- Closes the belly of a plug-in optical module and carries the post that latches it in its cage.
- Datum, mm: x from the module's rear, y from centre, z from the label face.
- Envelope in cage: 13.55 wide, belly z 8.55, x 10.4 to 47.5.
- Post: 2.65 x 2.6 x 0.65, front face x 45; takes 90 N rearward.
- Body: seam z 6.3; hook underside rises from z 6.95 at x 10.3 to 7.75 at x 11.7; port block 12.3 wide from x 48.4, pads up to z 9.4.
- Flat-head M1.6 screws, heads 2.4, tops z 10.35, at x 50.4, y ±4.7.
- Slider 5 wide, wings to y ±3.1, z 9.25, rear edge x 50.5; moves 2.0 rearward, stop at 2.2. Its wedges flank the post.
- Axle 1.3 at x 55.2, z 8.65, to be kept down.
- Ports 4.69 wide at y ±3.125, top z 6.745, back to x 45.2.
- Board: top z 6.3, edges y ±5.8; to be held down at x 13.5 and 29.
- Optics on the ports' axes, z 4.4: cans 4.7 across, x 37.5 to 40.9, under a thermal pad 1 thick, to be squeezed 0.2; flanges 4 across, x 43.2 to 44.
- Gasket round the optics: 11 wide, 4.6 high about z 4.4, front face x 44.48; to be squeezed 0.12 from above.
- EMI collar: 0.08 steel strip let in round cover and body, x 37.3 to 47.3, with spring fingers at the sides. Its flaps reach in to y ±4.3 on the belly; their catches, 1.7 x 0.35, run rearward from x 40.7 and 45.4 at y ±5.55.
- Needed: 200,000 a year, unmachined.

The post has to be one with the cover, since 90 N goes through it. Its base of about 4.4 mm² sees 20 MPa in shear, which zinc carries easily, so the cover is a nickel-plated zinc die casting. The plate is 0.7 thick over the electronics and about 2 thick under most of the post.

Two toes at the rear stand slightly high under the body's hooks, so closing the cover wedges its tail down and only the nose needs screws. The screw blocks reach over the body's pads; lugs in front of them pass 0.1 above the axle and trap it.

The slider's track is 5.2 wide and open right through, so the die needs no slide there. The wings run under the blocks and stop against the face at x 48.3. Pockets either side of the post let the wedges through. Where the cover roofs the ports, it stands back 0.1 so that its edge can't catch a plug.

The part in FreeCAD (millimetres):

```python
"""Cover."""

import math

import FreeCAD as App
import Part
from FreeCAD import Vector

WIDTH, HEIGHT, STOP, OPEN_END = 13.55, 8.55, 47.5, 10.4
POST_X, POST_L, POST_W, POST_H, POST_RAMP = 45, 2.65, 2.6, 0.65, 1.2
SEAM = 6.3
PLATE = 0.7
INSIDE = 12.1
TOE_X, TOE_Z, HOOK_X, HOOK_Z = OPEN_END, 6.95, 11.7, 7.75
TOE_TIP = TOE_Z + 0.1  # tight under the hook, so that the cover's tail is wedged down on the seam
LIP_Z, LIP_CHAMFER = 7.2, 0.7
EDGE_R, DRAFT, PLAY = 0.25, 1, 0.1
NOSE_W, NOSE_Z, FRONT, CHEEK_X = 13.9, (-0.3, 10.45), 56.6, 53.9
SKIRT_FRONT = [(CHEEK_X, SEAM), (54.35, 8, 4), (54, NOSE_Z[1], 0.3)]
BLOCK_CHAMFER = 0.9
BLOCK_X, BLOCK_W, DECK = 48.4, 12.3, 7.8  # port block inside the cover's skirts
PAD_TOP = 9.4
RAIL_X = 46.2
LUG_Y, TRACK_W, POCKET_X, POCKET_W = 5.55, 5.2, 43.3, 5.8
SCREW_X, SCREW_Y, HEAD_D, HEAD_TOP = 50.4, 4.7, 2.4, 10.35
SCREW_D = 1.6
PORT, PORT_PITCH, AXIS_Z, CATCH_X = 4.69, 6.25, 4.4, 54.1
PORT_END = CATCH_X - 8.9
ROOF_RELIEF = PLAY  # the cover's share of each port stands back from the body's walls, so that its edge never meets a plug
FLANGE_X = (43.2, 44)
SADDLE_X = 42.4
CAN_D = 4.7
CAN_PAD, CAN_PAD_SQUEEZE = (3, 9.4, 1), 0.2
GASKET_W, GASKET_H, GASKET_T, GASKET_SQUEEZE = 11, 4.6, 0.6, 0.12
LEDGE_X = (13.5, 29)
LEDGE_L = 3
LEDGE_Y = 5.2
SHOULDER_X = 53.5
STRIP = 0.08
BEND_R = 0.4
COLLAR_X = 37.3
FLAP_Y = 4.3
FLAP_R = 0.4
GROOVE_X, SIDE_GROOVE, BACK_GROOVE = 45.9, 0.4, 0.15  # room for the fingers' tips
FLAP_TAB_X, FLAP_TAB_Y, FLAP_TAB = (40.7, 45.4), 5.55, (1.7, 0.35, 11)  # roots; length, width, angle
SIDES = (-1, 1)
CAN_BED = CAN_D / 2 + CAN_PAD[2] - CAN_PAD_SQUEEZE
GASKET_SEAT = FLANGE_X[1] + GASKET_T - GASKET_SQUEEZE
IN_WALL = INSIDE / 2 + 0.4
X_AXIS, Y_AXIS, Z_AXIS = Vector(1, 0, 0), Vector(0, 1, 0), Vector(0, 0, 1)


def outline(*corners):
    """A polygon face; a corner's third number is its radius."""
    points = [Vector(corner[0], corner[1], 0) for corner in corners]
    bends = []
    for i, corner in enumerate(corners):
        point = points[i]
        if len(corner) == 2:
            bends.append((point, point, point))
            continue
        radius = corner[2]
        before = (points[i - 1] - point).normalize()
        after = (points[(i + 1) % len(points)] - point).normalize()
        half = before.getAngle(after) / 2
        reach = radius / math.tan(half)
        inward = (before + after).normalize()
        middle = point + inward * (radius / math.sin(half) - radius)
        bends.append((point + before * reach, middle, point + after * reach))
    edges = []
    for i, (start, middle, end) in enumerate(bends):
        edges.append(Part.LineSegment(bends[i - 1][2], start).toShape())
        if len(corners[i]) == 3:
            edges.append(Part.Arc(start, middle, end).toShape())
    return Part.Face(Part.Wire(edges))


def profile(width, *corners):
    """A side view's outline, extruded to a width about the middle plane."""
    face = outline(*corners).rotated(Vector(0, 0, 0), X_AXIS, 90)
    return face.translated(Vector(0, width / 2, 0)).extrude(Vector(0, -width, 0))


def section(length, x, *corners):
    """A front view's polygon, extruded forwards from x."""
    points = [Vector(x, y, z) for y, z in corners]
    return Part.Face(Part.makePolygon(points + points[:1])).extrude(Vector(length, 0, 0))


def span(x, y, z):
    """A block between three pairs of limits."""
    return Part.makeBox(x[1] - x[0], y[1] - y[0], z[1] - z[0], Vector(x[0], y[0], z[0]))


def across(width, middle=0):
    return middle - width / 2, middle + width / 2


def edges_along(shape, axis):
    """The straight edges that run parallel to an axis."""
    found = []
    for edge in shape.Edges:
        if len(edge.Vertexes) == 2:
            chord = edge.Vertexes[1].Point - edge.Vertexes[0].Point
            if chord.cross(axis).Length < 1e-6:
                found.append(edge)
    return found


def round_along(shape, axis, radius):
    return shape.makeFillet(radius, edges_along(shape, axis))


def round_top(shape, top, radius):
    """Rounds the lengthwise edges at the top."""
    edges = [edge for edge in edges_along(shape, X_AXIS) if edge.CenterOfMass.z > top - 0.001]
    return shape.makeFillet(radius, edges)


def both_sides(shape):
    """A shape together with its mirror image across the middle plane."""
    return shape.fuse(shape.mirror(Vector(0, 0, 0), Y_AXIS))


def collar_recess():
    """What the collar takes from both castings."""
    flap = (
        outline((COLLAR_X - 0.1, WIDTH), (COLLAR_X - 0.1, FLAP_Y - 0.1, FLAP_R), (STOP, FLAP_Y - 0.1), (STOP, WIDTH))
        .translated(Vector(0, 0, -1))
        .extrude(Vector(0, 0, HEIGHT + 2))
    )
    back = span((COLLAR_X - 0.1, STOP), across(WIDTH), (-1, 1))
    core = round_along(span((0, STOP), across(WIDTH - 2 * STRIP), (STRIP, HEIGHT - STRIP)), X_AXIS, BEND_R)
    groove_core = span(
        (GROOVE_X, STOP), across(WIDTH - 2 * (STRIP + SIDE_GROOVE)), (STRIP + BACK_GROOVE, HEIGHT + 1)
    )
    groove = span((GROOVE_X, STOP), across(WIDTH), (0, HEIGHT)).cut(round_along(groove_core, X_AXIS, BEND_R))
    return both_sides(flap).fuse(back).cut(core).fuse(groove)


ceiling = HEIGHT - PLATE

# Belly plate with its skirts, toes and chamfered rear lip
heel = HOOK_X + 0.25
cover = profile(
    WIDTH,
    (TOE_X, SEAM, 0.15),
    (STOP, SEAM),
    (STOP, HEIGHT),
    (heel, HEIGHT, 0.3),
    (heel, HOOK_Z - 0.1, 0.4),
    (TOE_X, TOE_TIP, 0.25),
)
cover = round_top(cover, HEIGHT, 0.15)
cover = cover.cut(span((0, SADDLE_X), across(INSIDE), (SEAM, ceiling)))
lip = profile(
    INSIDE - 0.2,
    (OPEN_END, LIP_Z),
    (heel + 0.6, LIP_Z),
    (heel + 0.6, HEIGHT),
    (OPEN_END + LIP_CHAMFER, HEIGHT, 0.3),
    (OPEN_END, HEIGHT - LIP_CHAMFER, 0.3),
)
cover = cover.fuse(lip)

# Pads that hold the board down, and a thicker roof over the optics' cans
for x in LEDGE_X:
    pad = round_along(span(across(LEDGE_L, x), (LEDGE_Y, IN_WALL), (SEAM, ceiling)), Z_AXIS, 0.3)
    cover = cover.fuse(both_sides(pad))
cover = cover.fuse(span((COLLAR_X - 0.8, SADDLE_X), across(INSIDE), (AXIS_Z + CAN_BED, ceiling)))

# Seat of the collar, with a pocket for each catch of its flaps
cover = cover.cut(collar_recess())
for x in FLAP_TAB_X:
    catch = span(
        (x - FLAP_TAB[0] - 0.1, x + 0.1),
        across(FLAP_TAB[1] + 0.3, FLAP_TAB_Y),
        (HEIGHT - STRIP - 0.35, HEIGHT - STRIP),
    )
    cover = cover.cut(both_sides(catch))

# Nose: two screw blocks with skirts, and lugs over the bail's axle
nose_top = NOSE_W / 2 - (NOSE_Z[1] - SEAM) * math.tan(math.radians(DRAFT))
drafted = section(
    FRONT, 0, (-NOSE_W / 2, SEAM), (NOSE_W / 2, SEAM), (nose_top, NOSE_Z[1]), (-nose_top, NOSE_Z[1])
)
blocks = profile(
    NOSE_W + 1,
    (STOP, SEAM),
    *SKIRT_FRONT,
    (STOP + BLOCK_CHAMFER, NOSE_Z[1], 0.9),
    (STOP, NOSE_Z[1] - BLOCK_CHAMFER, 0.9),
).common(drafted)
blocks = blocks.makeFillet(
    EDGE_R,
    [edge for edge in blocks.Edges if abs(edge.CenterOfMass.y) > LUG_Y and edge.CenterOfMass.z > SEAM + 0.1],
)
lugs = profile(
    2 * LUG_Y,
    (SHOULDER_X, PAD_TOP),
    (FRONT, PAD_TOP),
    (FRONT, NOSE_Z[1], 0.7),
    (SHOULDER_X, NOSE_Z[1]),
)
lugs = round_top(lugs, NOSE_Z[1], 0.4)
inner = BLOCK_W / 2 + PLAY
room = section(
    FRONT - STOP,
    BLOCK_X - PLAY,
    (-inner - 0.05, SEAM),
    (inner + 0.05, SEAM),
    (inner, PAD_TOP),
    (-inner, PAD_TOP),
)
cover = cover.fuse(blocks).fuse(lugs).cut(room)

head_r = HEAD_D / 2 + PLAY
for side in SIDES:
    seat = Vector(SCREW_X, side * SCREW_Y, HEAD_TOP)
    cover = cover.cut(Part.makeCylinder(head_r, 1, seat))
    cover = cover.cut(Part.makeCone(head_r, 0, head_r, seat, Vector(0, 0, -1)))
    cover = cover.cut(Part.makeCylinder(SCREW_D / 2 + 0.1, HEAD_TOP - SEAM, seat, Vector(0, 0, -1)))

# The slider's track, which is open right through, the wedges' pockets and the latch post with its ramp
cover = cover.cut(span((RAIL_X - PLAY, FRONT), across(TRACK_W), (SEAM, NOSE_Z[1])))
pocket = round_along(span((POCKET_X, STOP - 1), (POST_W / 2, POCKET_W / 2), (DECK, NOSE_Z[1])), Z_AXIS, 0.5)
pockets = both_sides(pocket).fuse(span((POST_X, STOP), across(POCKET_W), (DECK, NOSE_Z[1])))
cover = cover.cut(pockets)

tip = POST_X - POST_L
post = (
    outline(
        (tip - 0.2, 0, 0.25),
        (POST_X - 0.6, -POST_W / 2, 0.5),
        (POST_X, -POST_W / 2, 0.3),
        (POST_X, POST_W / 2, 0.3),
        (POST_X - 0.6, POST_W / 2, 0.5),
    )
    .translated(Vector(0, 0, HEIGHT))
    .extrude(Vector(0, 0, POST_H))
)
ramp = profile(2 * POST_W, (tip - 0.2, HEIGHT), (tip + POST_RAMP, HEIGHT + POST_H), (tip - 0.2, HEIGHT + POST_H))
cover = cover.fuse(post.cut(ramp))

# Roof of the ports, and a recess that clears the optics' flanges and squeezes the gasket
roof = span(
    (PORT_END, BLOCK_X),
    across(PORT + 2 * ROOF_RELIEF, PORT_PITCH / 2),
    across(PORT + 2 * ROOF_RELIEF, AXIS_Z),
)
roof = round_along(roof, X_AXIS, 0.35)
roof = roof.makeFillet(0.3, [edge for edge in roof.Edges if edge.CenterOfMass.x < PORT_END + 0.001])
cover = cover.cut(both_sides(roof)).cut(
    span(
        (FLANGE_X[0] - 0.2, GASKET_SEAT + PLAY),
        across(GASKET_W + 2 * PLAY),
        (SEAM, AXIS_Z + GASKET_H / 2 - GASKET_SQUEEZE),
    )
)

result = cover.removeSplitter()
Part.show(result)
```
